If a centrifuge's rotor bursts, this part must stop the pieces that fly outward. Radii are in millimetres from the rotor's axis, heights from the bench.

- Rotor: radius 87, between heights 152 and 194.5. With its tubes it holds 4.3 kJ at 15,000 rpm.
- Bowl: a thin plastic wall inside the guard, outer radius 103. Its flange rests on the guard at height 202.5.
- A steel ring under the case lid, radius 93, hangs down to height 197. No level line may pass between it and the guard.
- Four steel legs, 24 wide, carry the guard. They stand on the diagonals, with inner faces at radius 109 and tops at height 163.
- Power supply: behind the axis, from 104.5 rearward, up to height 132.5. It spans more than the guard's rear.
- Damp room air flows past as cooling.
- Quantity: 3,000 a year.

Fragments leave a rotor level and outward, so the steel is put there as a plain ring. It is 3 mm S235, laser cut flat, rolled and butt welded. Mild steel stretches a long way before it tears. Stretched evenly by 20 % at 360 MPa, its 167 cm³ would absorb 167 × 72 J = 12 kJ, against the 4.3 kJ stored. A real burst strikes unevenly, so containment has to be tested.

The ring is 212 mm inside and 218 mm outside. It clears the bowl by 3 mm and touches the legs, which are welded on outside. Zinc plating follows the welding, so the seams are covered too.

It reaches from height 118, which is 34 mm below the rotor, to 202.5. There it carries the bowl's flange and overlaps the lid's ring by 5.5 mm. At the rear a notch, 44° wide and 16 mm high, clears the power supply by 1.5 mm. Its edge is still 18 mm below the rotor.

CAD program (OpenSCAD, mm):

```openscad
// Guard ring. Its lower edge lies at z = 0, which is height 118 from the bench; +y is the rear.

$fn = 360;

eps = 0.01;

FAR = 400;  // beyond every piece
WALL = 3;
PLATE = 3;
DECK_Z = 208;
UNDER_DECK = DECK_Z - WALL;
BOWL_T = 2.5;
GUARD_R = 106;
GUARD_Z = 118;
GUARD_TOP = UNDER_DECK - BOWL_T;
GUARD_NOTCH = [44, 16];  // angle, height

module rear_sector(angle, z, high) {
    half_width = FAR * tan(angle / 2);
    translate([0, 0, z])
        linear_extrude(high)
            polygon([[0, 0], [half_width, FAR], [-half_width, FAR]]);
}

module tube(outer, inner, length) {
    difference() {
        cylinder(d = outer, h = length);
        translate([0, 0, -eps])
            cylinder(d = inner, h = length + 2 * eps);
    }
}

difference() {
    tube(2 * (GUARD_R + PLATE), 2 * GUARD_R, GUARD_TOP - GUARD_Z);
    rear_sector(GUARD_NOTCH[0], -eps, GUARD_NOTCH[1] + eps);
}
```
